A preloaded angular contact bearing sits in the top of a Ø105 barrel, under a robot's swinging arm. Its outer ring wants to rise out of the seat, and this part keeps it down. Heights are from the barrel's top face.

- Outer ring: Ø47, standing 2 mm proud. Bear on it only outside Ø42.
- A Ø31 spacer turns with the arm and passes up through the middle.
- The arm's underside sweeps past at 10 mm.
- Four M4 screws come up through the barrel on Ø58, at 0°, 90°, 180° and 270°, and end 8 mm above the face.
- Upward thrust: allow 500 N.
- A fitter must be able to grease the bearing from the side without taking anything apart.
- Make 200 a year.

Between barrel and arm there are 10 mm. I make the cap 9 mm high, which leaves 1 mm under the arm and enough depth for the screws' 8 mm of thread. It is a plain ring, turned from 6061 and black anodised.

From below, a Ø47 recess 2 mm deep takes the proud end of the bearing. A step to Ø42 then bears on the outer ring alone. Above that the bore closes to Ø32, 0.5 mm round the turning spacer, to keep dirt out and grease in.

The outside is Ø67, so 2.5 mm of metal stays outside the M4 threads. They share 500 N, 125 N each. A radial hole at mid-height runs into the bore above the bearing. An M4 plug shuts it, and grease goes in there.

CAD program (CadQuery, mm):

```python
"""Bearing cap."""

import math
import cadquery as cq

TAP_DRILL = {3: 2.5, 4: 3.3, 5: 4.2, 6: 5, 8: 6.8}
EDGE = 0.4


def polar(r, angle, z=0):
    return (r * math.cos(math.radians(angle)), r * math.sin(math.radians(angle)), z)


CAP_PLUG_ANGLE = -50
SHOULDER_LOWER = (25, 47, 12)
LOWER_WAY = 42
CAP_D, CAP_BORE, CAP_HEIGHT = 67, 32, 9

# Outer corners of the section, as (diameter, z)
BROKEN_EDGES = [
    (CAP_D, 0),
    (CAP_D, CAP_HEIGHT),
    (SHOULDER_LOWER[1], 0),
    (LOWER_WAY, 2),
    (CAP_BORE, 4),
    (CAP_BORE, CAP_HEIGHT),
]

cap = (
    cq.Workplane("XZ")
    .polyline([
        (CAP_D / 2, 0),
        (CAP_D / 2, CAP_HEIGHT),
        (CAP_BORE / 2, CAP_HEIGHT),
        (CAP_BORE / 2, 4),
        (LOWER_WAY / 2, 4),
        (LOWER_WAY / 2, 2),
        (SHOULDER_LOWER[1] / 2, 2),
        (SHOULDER_LOWER[1] / 2, 0),
    ])
    .close()
    .revolve(360, (0, 0, 0), (0, 1, 0))
    .edges("%CIRCLE")
    .filter(lambda e: (round(2 * e.radius(), 3), round(e.Center().z, 3)) in BROKEN_EDGES)
    .chamfer(EDGE)
)

# Threads stand at their major diameter.
cap_holes = cq.Workplane("XY").polarArray(58 / 2, 0, 360, 4).circle(4 / 2).extrude(CAP_HEIGHT)

plug_plane = cq.Plane(
    origin=polar(CAP_D / 2, CAP_PLUG_ANGLE, 5),
    xDir=(0, 0, 1),
    normal=polar(-1, CAP_PLUG_ANGLE),
)
cap_plug_hole = (
    cq.Workplane(plug_plane).circle(4 / 2).extrude(6)
    .union(cq.Workplane(plug_plane).circle(TAP_DRILL[4] / 2).extrude(18))
)

result = cap.cut(cap_holes).cut(cap_plug_hole)
```
